Between motor and sweeping brush, a small gearbox needs two identical intermediate gears, each slowing the drive 44:12. All shafts are 14.0 mm apart. The motor's 12-tooth pinion drives the first gear, the first drives the second, and the second drives a 44-tooth output gear. Teeth are module 0.5, 20°, with pinions shifted out and wheels in by 0.3 module.

Each gear turns on a fixed 2 mm steel pin between two thrust faces 6.95 mm apart. From the lower face, the teeth that it drives reach up to 3.0 mm at one place and 2.7 mm at the other. The teeth that drive it begin at 3.8 mm or lower. The case wall is 11.9 mm from the axis. A jammed brush loads the output with 0.2 N m. With two per robot, that makes 200,000 a year.

One shape in both places saves a mould, so each gear carries a 44-tooth wheel and a 12-tooth pinion on one axis. The wheel is 22.7 mm over its tips and clears the case.

The jam sets the pinion's size: 0.2/0.011 = 18 N on the last pair. They share about 2.8 mm of face, which gives some 40 MPa at the pinion's root, so I choose acetal. It also runs on the steel pin without a bush, in a 2.1 mm bore.

The pinion is 3.1 mm long and the wheel's face 3 mm. With a 0.45 mm boss above the wheel, the whole is 6.55 mm long and keeps 0.4 mm of end play. A recess 1.2 mm deep leaves a web of 1.8 mm, close to the other walls, so the wheel cools evenly.

The price of one shape is that the two gears mesh acetal on acetal, which wears faster than a mixed pair.

The model, in FreeCAD:

```python
"""Side gear, drawn upside down: z = 0 is the boss's end, which faces the upper thrust face; the pinion's end, at z = 6.55, faces the lower one."""

import math
import FreeCAD as App
import Part
from FreeCAD import Vector

ROOT_R = 0.8
FIRST = (0.5, 12, 44)
SHIFT, BACKLASH = 0.3, 0.08
GEAR_PIN = 2
SIDE_GEAR_LENGTH = 6.9
THRUST_H = 0.35


def sin(angle):
    return math.sin(math.radians(angle))


def cos(angle):
    return math.cos(math.radians(angle))


def tan(angle):
    return math.tan(math.radians(angle))


def polar(r, angle, z=0):
    return Vector(r * cos(angle), r * sin(angle), z)


def teeth(module, count, shift, start, end):
    """Involute teeth. A pinion (shifted out) has a tooth on +x, a wheel (shifted in) a gap."""
    pitch, base = module * count / 2, module * count / 2 * cos(20)
    root, tip = pitch + module * (shift - 1.25), pitch + module * (shift + 1)

    def involute(r):
        a = math.acos(min(1, base / r))
        return math.tan(a) - a

    def half(r):
        thickness = math.pi * module / 2 + 2 * shift * module * tan(20) - BACKLASH
        return math.degrees(thickness / (2 * pitch) + involute(pitch) - involute(r))

    radii = (root, (root + tip) / 2, tip)
    edges = []
    for k in range(count):
        middle = (k + (shift < 0) / 2) * 360 / count
        rising = [polar(r, middle - half(r), start) for r in radii]
        falling = [polar(r, middle + half(r), start) for r in reversed(radii)]
        following = polar(root, middle + 360 / count - half(root), start)
        edges.append(Part.Arc(*rising).toShape())
        edges.append(Part.LineSegment(rising[-1], falling[0]).toShape())
        edges.append(Part.Arc(*falling).toShape())
        edges.append(Part.LineSegment(falling[-1], following).toShape())
    return Part.Face(Part.Wire(edges)).extrude(Vector(0, 0, end - start))


wheel = FIRST
pinion = FIRST
face = 3
length = SIDE_GEAR_LENGTH

boss = Part.makeCylinder(4.6 / 2, 0.45)
wheel_teeth = teeth(wheel[0], wheel[2], -SHIFT, 0.45, 0.45 + face)
pinion_teeth = teeth(*pinion[:2], SHIFT, 0.45 + face, length - THRUST_H)
part = boss.multiFuse([wheel_teeth, pinion_teeth]).removeSplitter()

bottom = 0.45 + face - 1.8
outer = Part.makeCylinder((wheel[0] * (wheel[2] - 3.1) - 3.2) / 2, bottom - 0.45, Vector(0, 0, 0.45))
inner = Part.makeCylinder(5.6 / 2, bottom - 0.45, Vector(0, 0, 0.45))
pocket = outer.cut(inner)
pocket = pocket.makeFillet(ROOT_R, [e for e in pocket.Edges if abs(e.CenterOfMass.z - bottom) < 1e-4])
part = part.cut(pocket)

part = part.cut(Part.makeCylinder((GEAR_PIN + 0.1) / 2, length))

result = part
Part.show(result)
```
